Inside a robot's hull a worm turns the arm's turret, and one end of its bracket has to be closed so that grease stays in and the worm's thrust, 3.9 kN at worst, is held. The bracket's end is 42 mm high, with M4 threads 8 mm deep at (±15.5, ±15.5) from the worm's axis and a 35 mm bearing bore; the bearing's outer ring lies 3 mm inside the end face, with a 0.3 mm shim, 28 x 34.9 mm, to go between. The worm's 15 mm tail turns with the drive and stands 9 mm out of that face, and we need 60 caps a year.

The cap is a plate with a short spigot inside and a dome outside. Its square outline and the round features on both faces suit milling from 6061 in two set-ups.

- The plate is 41 mm square, half a millimetre inside the bracket's edge above and below, and 6 mm thick. Four M4 × 12 screws reach 6 mm into their threads and carry just under 1 kN each.
- The spigot, 28 to 34.96 mm across and 2.7 mm high, presses the ring through the shim. On its 344 mm² the thrust is 11 MPa.
- The worm's tail would run into a flat plate. A blind hole of 17 mm, 10 mm deep, clears it by 1 mm, and a 23 mm dome closes the hole with 3 mm of wall and a 2 mm floor. With no opening, no seal is needed.

The model, in CadQuery:

```python
"""Bracket cap."""

import cadquery as cq

SLIP = 0.02
CLEARANCE = {3: 3.4, 4: 4.5, 5: 5.5, 6: 6.6, 8: 9}
BRACKET_HALF = 21
BRACKET_END = 42

# turret and elbow
BEARING, SHOULDER, TAIL = (15, 35, 11), 28, 51
JOURNAL = SHOULDER + BEARING[2]
WORM_SHIM = 0.3
THRUST_BORE = 28
CAP_SCREWS, CAP_T = 31, 6

side = 2 * BRACKET_HALF - 1
tail = BRACKET_END - TAIL - 1

plate = cq.Workplane("XY").rect(side, side).extrude(-CAP_T).edges("|Z").fillet(4)
spigot = (
    cq.Workplane("XY")
    .circle((BEARING[1] - 2 * SLIP) / 2)
    .circle(THRUST_BORE / 2)
    .extrude(BRACKET_END - JOURNAL - WORM_SHIM)
)
boss = cq.Workplane("XY", origin=(0, 0, tail - 2)).circle(23 / 2).extrude(-CAP_T - (tail - 2))

cap = (
    plate.union(spigot)
    .union(boss)
    .cut(cq.Workplane("XY").circle(17 / 2).extrude(tail))
    .cut(
        cq.Workplane("XY")
        .rarray(CAP_SCREWS, CAP_SCREWS, 2, 2)
        .circle(CLEARANCE[4] / 2)
        .extrude(-CAP_T)
    )
)

result = cap
```
